- Wipe-clean tub for the lower compartment of a delivery robot, open at the front. It must hold a parcel 240 x 290 x 200 high on a 274 x 322 mat; 10 kg, three times that in a jolt.
- Datum: z = 0 on its support, y = 0 on the frame face that it is held to, y rearward, x from the middle (mm).
- Support: two rubber strips 24 wide and 300 long, at x = ±97.
- Frame face: M4 threads at x = ±110, z = 249.
- Room behind that face: x = ±164, 242 high, 371 deep.
- A curved door slides up 25 ahead of the face. Open, its edge is at z = 259, and the tub must come out under it.
- A snap-in lamp for a 22.3 hole lights it from the rear and needs 20 behind its face.
- 3,000 a year.

A seamless tub with round corners wipes clean, and at this volume a mould pays for it. I use ABS with a 3 mm wall.

The core must pull out through the mouth, so each side has 1 degree of draft. I tip the whole cavity by the same degree: the floor lies level and the ceiling takes the slope. The mouth is 320 x 235 mm; at the rear about 308 x 223 remains, enough for parcel and mat.

A front flange hides the frame and takes the two screws. It ends at z = 256, so after those two screws the tub slides out under the open door with 3 mm to spare. A curved sill carries the floor forward to about 3 mm from the door, so that small things don't drop into the gap.

Between the strips the floor spans 170 mm. A jolt of 300 N spread over it gives 6.4 N m on 300 x 3² / 6 = 450 mm³, about 14 MPa, roughly a third of what ABS bears.

The model, in CadQuery:

```python
"""Lower liner. The axes run as in the brief, but the origin lies 287 below the support and 193 behind the frame face:
the brief's z = 0 is z = 287 here, and its y = 0 is y = -193."""

import math
import cadquery as cq

WIDTH, LENGTH = 420, 490
SIDE_R, FRONT_R, CORNER_R = 1500, 2600, 72  # the plan: bowed sides and ends, round corners
WALL = 3
DRAFT = 1
LOWER_INSET = 16
BUTTON_HOLE = 22.3
CLEAR = {4: 4.5}  # clearance holes, ISO 273
FLOOR_Z = 282
LINER_PAD = 5
BAY_W, BAY_R, BAY_Y = 320, 20, (-196, 150)
BAY_Z, BAY_H = FLOOR_Z + LINER_PAD, 235  # underside, clear height
FASCIA_HALF = 169
FASCIA_SPLIT = 543
FASCIA_X = 110
FASCIA_SCREWS = 536
LAMP_DROP = 45
FAR = 600


def slope(degrees):
    return math.tan(math.radians(degrees))


def plan(inset=0.0):
    """The outline seen from above, inset from the skin: four long arcs and four corners, all tangent."""
    side, front = cq.Vector(WIDTH / 2 - SIDE_R, 0, 0), cq.Vector(0, LENGTH / 2 - FRONT_R, 0)
    gap, r1, r2 = (front - side).Length, SIDE_R - CORNER_R, FRONT_R - CORNER_R
    along, way = (r1**2 - r2**2 + gap**2) / (2 * gap), (front - side).normalized()
    corner = side + way * along + cq.Vector(0, 0, 1).cross(way) * math.sqrt(r1**2 - along**2)
    to_side, to_front = (corner - side).normalized(), (corner - front).normalized()
    start, middle, end = (
        corner + d.normalized() * (CORNER_R - inset) for d in (to_side, to_side + to_front, to_front)
    )
    x, y = WIDTH / 2 - inset, LENGTH / 2 - inset
    return (
        cq.Workplane("XY")
        .moveTo(start.x, -start.y)
        .threePointArc((x, 0), (start.x, start.y))
        .threePointArc((middle.x, middle.y), (end.x, end.y))
        .threePointArc((0, y), (-end.x, end.y))
        .threePointArc((-middle.x, middle.y), (-start.x, start.y))
        .threePointArc((-x, 0), (-start.x, -start.y))
        .threePointArc((-middle.x, -middle.y), (-end.x, -end.y))
        .threePointArc((0, -y), (end.x, -end.y))
        .threePointArc((middle.x, -middle.y), (start.x, -start.y))
        .close()
    )


# The plane of the bay's mouth, tipped by the draft so that the bay's floor lies level.
mouth = cq.Plane(
    origin=(0, BAY_Y[0], BAY_Z + WALL + BAY_H / 2),
    xDir=(1, 0, 0),
    normal=(0, math.cos(math.radians(DRAFT)), -math.sin(math.radians(DRAFT))),
)


def bay_body(grow):
    lead = 10
    more = grow + lead * slope(DRAFT)
    profile = (
        cq.Sketch()
        .rect(BAY_W + 2 * more, BAY_H * math.cos(math.radians(DRAFT)) + 2 * more)
        .vertices()
        .fillet(BAY_R + more)
    )
    return (
        cq.Workplane(mouth)
        .workplane(offset=-lead)
        .placeSketch(profile)
        .extrude(BAY_Y[1] - BAY_Y[0] + lead + grow, taper=DRAFT)
        .faces(">Y")
        .edges()
        .fillet(6 + grow)
    )


def sill(z):
    reach = 30
    wedge = (
        cq.Workplane("YZ", origin=(-BAY_W / 2 + BAY_R + 2, 0, 0))
        .polyline(
            [
                (BAY_Y[0] + 1, z + WALL),
                (BAY_Y[0] - reach, z + WALL),
                (BAY_Y[0] - reach, z + 0.2 + reach * slope(2 * DRAFT)),
                (BAY_Y[0] + 1, z + 0.2),
            ]
        )
        .close()
        .extrude(BAY_W - 2 * BAY_R - 4)
    )
    return wedge.intersect(plan(LOWER_INSET + 14).extrude(FAR))


# bay with its fascia and sill
behind_mouth = cq.Workplane("XY", origin=(0, BAY_Y[0], 0)).box(
    2 * FAR, FAR, 2 * FAR, centered=(True, False, True)
)
fascia = cq.Workplane("XY", origin=(0, BAY_Y[0], BAY_Z - 1)).box(
    2 * FASCIA_HALF, WALL, FASCIA_SPLIT - (BAY_Z - 1), centered=(True, False, False)
)
screw_holes = (
    cq.Workplane("XZ", origin=(0, BAY_Y[0], 0))
    .pushPoints([(FASCIA_X, FASCIA_SCREWS), (-FASCIA_X, FASCIA_SCREWS)])
    .circle(CLEAR[4] / 2)
    .extrude(-WALL)
)
lamp_hole = (
    cq.Workplane(mouth)
    .workplane(offset=BAY_Y[1] - BAY_Y[0])
    .moveTo(0, LAMP_DROP - BAY_H / 2)
    .circle(BUTTON_HOLE / 2)
    .extrude(WALL)
)

result = (
    bay_body(WALL)
    .intersect(behind_mouth)
    .union(fascia)
    .cut(bay_body(0))
    .union(sill(BAY_Z))
    .cut(screw_holes)
    .cut(lamp_hole)
)
```
